- Catches molten solder that an air jet blows off a soldering tip, and sends it down into a collecting box.
- Datum: top of the box's lid, z = 0; origin between two M3 threads but 7 mm nearer the tip, so that they lie at x = -7, y = ±12.
- The lid ends at x = -16. It has an opening from x = 9 to 51.5 and y = -21.5 to 22.
- The tip's point stands at x = 46, y = -15, z = 16. The jet blows level at z = 18, toward minus x and plus y, 42° off the x axis.
- The hot iron widens above z = 37: stay below z = 30, and behind x = 35.
- Air from a 4 bar supply, out of a nozzle of 2.6 mm bore; solder drops near 380 °C, flux.
- Comes off with the lid for emptying and is scraped clean.
- 300 a year.

A level jet must end up going down. Air runs on along a wall that it strikes, so a roof at 42° turns the part that blows along x by 42°, down its slope. Only in drops that bounce off is that part turned by about 84°, almost straight down. They keep their speed toward plus y, so they come down at a slant and meet the cheek there about 2.5 mm above the lid, at the edge of its opening. The jet crosses the hood's mouth near its middle and meets the roof about 20 mm from the origin, above that opening.

The roof rises to 27 mm, under the iron, and the hood ends at x = 31, which leaves 15 mm to the tip. Two cheeks, 46 mm apart inside, catch the sideways part of the spray; the jet strikes the roof some 14 mm inside the nearer one.

A foot 12 mm deep takes two M3 screws and stays on the lid. Foot, roof and cheeks fold from one piece of 1 mm sheet. The cheeks' bends start 10 mm up the slope to keep clear of the foot's bend. Cheeks that ended there too would leave a gap 13 mm long and 7 mm high at each heel. That is too much: the air that runs down the roof meets the cheek on the plus y side only 5 mm up the slope from there, and could blow molten solder out. So each cheek runs on as a flat tab beside the roof's edge, to within 2 mm of the foot's bend. Between tab and roof lies a slit of 1 mm. The tab reaches up to the roof's underside, so the slit opens upward and not sideways; a notch of 1 mm frees the tab from the cheek's bend. At the heel a gap 3.4 mm long and 1.7 mm high stays open, 12 mm down the slope from where the air meets the cheek. A little fine spray can still leave by slit, notch and heel.

Stainless 304 stands the heat, and solder hardly wets it, so splashes scrape off. It is tumbled and left bare.

The part in FreeCAD (millimetres):

```python
"""Splash hood."""

import math
import FreeCAD as App
import Part
from FreeCAD import Vector

CLEAR = {3: 3.4, 4: 4.5, 5: 5.5, 6: 6.6}  # ISO 273 medium
THIN_SHEET = 1


def grid(us, vs):
    return [(u, v) for u in us for v in vs]


def pair(half, middle=0):
    return (middle - half, middle + half)


def polar(radius, angle, centre=(0, 0)):
    return (centre[0] + radius * math.cos(math.radians(angle)), centre[1] + radius * math.sin(math.radians(angle)))


SPLASH_W = 48
SPLASH_L = 39
SPLASH_SLOPE = 42
SPLASH_FOOT = 12
SPLASH_SCREWS = grid((-7,), pair(12))


def rounded_block(low, high, half, bottom, top, radius):
    """A block along x with its two upper long edges rounded."""
    block = Part.makeBox(high - low, 2 * half, top - bottom, Vector(low, -half, bottom))
    edges = [e for e in block.Edges
             if abs(e.CenterOfMass.z - top) < 1e-4 and abs(abs(e.CenterOfMass.y) - half) < 1e-4]
    return block.makeFillet(radius, edges)


def splash_roof():
    t, half = THIN_SHEET, SPLASH_W / 2
    outer = rounded_block(10, SPLASH_L, half, -SPLASH_L, t, 2 * t)
    inner = rounded_block(9, SPLASH_L + 1, half - t, -SPLASH_L - 1, 0, t)
    roof = outer.cut(inner)
    cheeks = []
    for y in (-half, half - t):  # the cheeks run on to the heel as flat tabs, notched beside the bend
        points = [(2.5, 0), (9, 0), (9, -t), (10, -t), (10, -SPLASH_L), (2.5, -SPLASH_L), (2.5, 0)]
        wire = Part.makePolygon([Vector(x, y, z) for x, z in points])
        cheeks.append(Part.Face(wire).extrude(Vector(0, t, 0)))
    return roof.multiFuse(cheeks).removeSplitter()


def folded_foot(half):
    """Foot and slope in one sheet, bent at an inside radius of one thickness."""
    t = THIN_SHEET
    centre = (-2 * t * math.tan(math.radians(SPLASH_SLOPE / 2)), 2 * t)

    def at(point):
        return Vector(point[0], -half, point[1])

    def bend(radius):
        return [at(polar(radius, a - 90, centre)) for a in (0, SPLASH_SLOPE / 2, SPLASH_SLOPE)]

    outside, inside = bend(2 * t), bend(t)
    end = polar(SPLASH_L, SPLASH_SLOPE)
    tip, tip_top = at(end), at(polar(t, SPLASH_SLOPE + 90, end))
    toe, toe_top = at((-SPLASH_FOOT, 0)), at((-SPLASH_FOOT, t))
    wire = Part.Wire([
        Part.LineSegment(toe, outside[0]).toShape(),
        Part.Arc(*outside).toShape(),
        Part.LineSegment(outside[2], tip).toShape(),
        Part.LineSegment(tip, tip_top).toShape(),
        Part.LineSegment(tip_top, inside[2]).toShape(),
        Part.Arc(*inside[::-1]).toShape(),
        Part.LineSegment(inside[0], toe_top).toShape(),
        Part.LineSegment(toe_top, toe).toShape(),
    ])
    return Part.Face(wire).extrude(Vector(0, 2 * half, 0))


t, (run, rise) = THIN_SHEET, polar(SPLASH_L, SPLASH_SLOPE)
hood = splash_roof().rotated(Vector(0, 0, 0), Vector(0, 1, 0), -SPLASH_SLOPE)
hood = hood.common(Part.makeBox(run + 2, 2 * SPLASH_W, 2 * rise, Vector(0, -SPLASH_W, 0)))
hood = hood.fuse(folded_foot(SPLASH_W / 2 - 2 * t)).removeSplitter()
for x, y in SPLASH_SCREWS:
    hood = hood.cut(Part.makeCylinder(CLEAR[3] / 2, t, Vector(x, y, 0)))

result = hood
Part.show(result)
```
